- Closes the top of a hanging electronics enclosure and carries its stop button.
- Datum: front wall's outer face and the top surface; x rearward, y from the middle.
- Fits between side walls 375 mm apart, behind a 1.5 mm front wall, back to x 109.
- Front wall: 3.3 mm holes at y 0 and ±160, 9 mm down.
- Hanging screws: M4, through both side walls at x 22 and 88, 20 mm down; together they carry about 35 N.
- A frame rail behind covers the top 40 mm of the rear. The removable cover ends 41 mm down; its M3 screws are at y 0 and ±165, 50 mm down.
- Stop button: 22 mm thread at (76, -100), struck by hand. Reset switch: M6 at (98, -172).
- Must be earthed.
- One a year.

The rail behind blocks any cover from the top 40 mm, so the lid closes that strip itself. Its rear wall comes down 58 mm, 17 mm past the cover's top edge, and holds the cover's three clinch nuts.

The side walls are 32 mm high, enough for M4 clinch nuts at 20 mm. The enclosure hangs from these, so its weight goes through bent walls and not through the lid's rivets. The front wall needs only 16 mm for three rivets. Their holes are not laser-cut but drilled through lid and enclosure together, because a 3.2 mm rivet in 3.3 mm holes allows only 0.1 mm of scatter.

The sheet is 2 mm 5052-H32 because the stop button gets struck. This alloy takes a bend with an inner radius of one thickness. It is laser-cut, bent and powder coated, with the joint faces and earth point masked. At 374.6 mm wide, it has 0.2 mm of play each side for bending scatter.

The model, in CadQuery:

```python
"""Case lid. Lies upside down in the product: z = 0 is its top surface, z runs down into the enclosure, and y is reversed.

The origin is the lid's middle, 55.25 behind the front wall's outer face. STOP_AT and RESET_AT count x from 150 ahead of that face, and y as in the product.
"""

import cadquery as cq


def row(pitch, count, about=0):
    return [about + pitch * (k - (count - 1) / 2) for k in range(count)]


CLINCH = {3: 4.2, 4: 5.4}
PROFILE = 40
BASE_W = 460
CROSS_L = BASE_W - 2 * PROFILE
SHEET, LID_T = 1.5, 2  # the lid takes a blow on the stop button; every bend's inner radius is one thickness
HANGER_SHIM = (90, 30, 1)
TRAY_PLAY = 0.2
CASE_X, CASE_D, CASE_W, CASE_H = 150, 109, CROSS_L - 2 * HANGER_SHIM[2], 260
LID_L, LID_W = CASE_D - SHEET, CASE_W - 2 * (SHEET + TRAY_PLAY)
LID_WALLS = {0: 58, 90: 32, 180: 16, 270: 32}  # by the angle that each faces, its height
COVER_SCREW_Y = row(165, 3)
COVER_SCREW_H = (11, 210)
RIVET_HOLE = 3.3
RIVET_H = 9
RIVET_Y = row(160, 3)
HANGER_X = (22, 88)  # behind the front wall
LID_EARTH = (20, -170)
STOP_AT = (226, -100)
STOP_HOLE = 22.3
RESET_AT, RESET_HOLE = (248, -172), 6.2
TRAY_X = CASE_X + SHEET + LID_L / 2


def flat_size(length, width, thick):
    """Length and width of a tray's base between its bends."""
    bend = 4 * thick
    return length - bend, width - bend


def wall_section(thick, height):
    """A bent wall, x outward from its outer face."""
    big = 2 * thick
    return (
        cq.Workplane("XZ")
        .moveTo(-2 * big, 0)
        .lineTo(-big, 0)
        .tangentArcPoint((0, big), relative=False)
        .lineTo(0, height)
        .lineTo(-thick, height)
        .lineTo(-thick, big)
        .tangentArcPoint((-big, thick), relative=False)
        .lineTo(-2 * big, thick)
        .close()
    )


def folded(length, width, thick, walls):
    flat_l, flat_w = flat_size(length, width, thick)
    sheet = cq.Workplane("XY").box(flat_l, flat_w, thick, centered=(True, True, False))
    for turn, height in walls.items():
        reach, span = (width / 2, flat_l) if turn % 180 else (length / 2, flat_w)
        wall = (
            wall_section(thick, height)
            .extrude(span / 2, both=True)
            .translate((reach, 0, 0))
            .rotate((0, 0, 0), (0, 0, 1), turn)
        )
        sheet = sheet.union(wall)
    return sheet


def on_tray(x):
    """From behind the front wall's face to the floor's and the lid's own x."""
    return CASE_X + x - TRAY_X


lid = folded(LID_L, LID_W, LID_T, LID_WALLS)

for (x, y), d in ((STOP_AT, STOP_HOLE), (RESET_AT, RESET_HOLE)):
    lid = lid.copyWorkplane(cq.Workplane("XY")).pushPoints([(x - TRAY_X, -y)]).circle(d / 2).cutBlind(LID_T)

lid = (
    lid.copyWorkplane(cq.Workplane("XY"))
    .pushPoints([LID_EARTH])
    .circle(4 / 2)
    .cutBlind(LID_T)
    .copyWorkplane(cq.Workplane("YZ", origin=(-LID_L / 2, 0, 0)))
    .pushPoints([(y, RIVET_H) for y in RIVET_Y])
    .circle(RIVET_HOLE / 2)
    .cutBlind(LID_T)
    .copyWorkplane(cq.Workplane("YZ", origin=(LID_L / 2, 0, 0)))
    .pushPoints([(y, CASE_H - COVER_SCREW_H[1]) for y in COVER_SCREW_Y])
    .circle(CLINCH[3] / 2)
    .cutBlind(-LID_T)
    .copyWorkplane(cq.Workplane("XZ", origin=(0, LID_W / 2, 0)))
    .pushPoints([(on_tray(x), PROFILE / 2) for x in HANGER_X])
    .circle(CLINCH[4] / 2)
    .cutBlind(LID_W)
)

result = lid
```
